- First gear of a servo, on the motor's shaft.
- Datum: the motor's front face, measured along the shaft.
- Shaft: 1.5 mm, with its last 2 mm knurled to 1.53 mm, ending at 3.55 mm. A pilot of 5 mm surrounds it up to 1 mm.
- Mating wheel: brass, 49 teeth, module 0.3, 20°, shift −0.45, at 2.35 to 3.35 mm, centres 8.85 mm. All backlash is already in the wheel. Reduction 4.9:1.
- The pinion turns in a hole of 4.9 mm with a roof at 3.85 mm.
- Up to 12 mN m and about 19,000 rpm, reversing, greased.
- Must stay on the shaft without glue. 50,000 a year.

The reduction sets 10 teeth. At 20° a hob would undercut them with a shift below about 0.41, so the shift is 0.45. The price is a tip only 0.07 mm wide. The tips measure 3.87 mm across and clear the hole by 0.5 mm.

The load is small: 12 / 1.5 = 8 N. On the wheel's 1 mm face that is 27 MPa, and about 80 MPa at the root. Free-cutting C360 brass carries it, and turns, drills and hobs quickly.

The bore is drilled at 1.45 mm, 0.08 mm under the knurl. A drill tends to cut large, and the knurl still bites when it does. A wall of 0.53 mm remains under the tooth roots. A countersink at the end that goes on first leads the shaft in.

The length is 2 mm. That uses the whole knurl for grip, and covers the wheel at both ends in spite of end play.

CAD program (CadQuery, mm):

```python
"""Motor pinion, drawn upside down: z = 0 is its end at the shaft's tip, 3.55 mm from the motor's front face, and +z points to the motor."""

from math import acos, cos, pi, radians, sin, tan
import cadquery as cq


class Gear:
    def __init__(
        self,
        module,
        teeth,
        shift,
        face,
        angle=20,
        backlash=0.02,  # taken off this gear's teeth
    ):
        self.module = module
        self.teeth = teeth
        self.shift = shift
        self.face = face
        self.angle = angle
        self.backlash = backlash

    @property
    def pitch_r(self):
        return self.module * self.teeth / 2

    @property
    def tip_r(self):
        return self.pitch_r + self.module * (1 + self.shift)

    @property
    def root_r(self):
        return self.pitch_r - self.module * (1.25 - self.shift)

    @property
    def base_r(self):
        return self.pitch_r * cos(radians(self.angle))

    def half_angle(self, r):
        """Half a tooth's thickness at a radius, in radians."""
        alpha, roll = radians(self.angle), acos(min(self.base_r / r, 1))
        thickness = self.module * (pi / 2 + 2 * self.shift * tan(alpha)) - self.backlash
        return thickness / (2 * self.pitch_r) + tan(alpha) - alpha - (tan(roll) - roll)


MOTOR_PINION = Gear(0.3, 10, 0.45, 2.0, backlash=0)
MOTOR_PINION_BORE = 1.45  # drilled under the shaft's size, so that the knurl bites in a hole that comes out large
BREAK = 0.1
MOTOR_SHAFT_D = 1.5


def polar(r, angle):
    return r * cos(angle), r * sin(angle)


def toothed(plane, gear):
    """An involute outline with a tooth on +x."""
    tip_r, foot_r = gear.tip_r, max(gear.base_r, gear.root_r + 0.4 * gear.module)
    radii = [foot_r + (tip_r - foot_r) * (k / 4) ** 1.5 for k in range(5)]
    pitch, foot = 2 * pi / gear.teeth, gear.half_angle(foot_r)
    outline = cq.Workplane(plane).moveTo(*polar(foot_r, -foot))
    for k in range(gear.teeth):
        middle = k * pitch
        rising = [polar(r, middle - gear.half_angle(r)) for r in radii]
        falling = [polar(r, middle + gear.half_angle(r)) for r in reversed(radii)]
        outline = (
            outline.spline(rising[1:], includeCurrent=True)
            .threePointArc(polar(tip_r, middle), falling[0])
            .spline(falling[1:], includeCurrent=True)
            .threePointArc(polar(gear.root_r, middle + pitch / 2), polar(foot_r, middle + pitch - foot))
        )
    return outline.close()


result = (
    toothed("XY", MOTOR_PINION)
    .extrude(MOTOR_PINION.face)
    .faces(">Z")
    .workplane(origin=(0, 0, MOTOR_PINION.face))
    .cskHole(MOTOR_PINION_BORE, MOTOR_SHAFT_D + 2 * BREAK, 90)
)
```
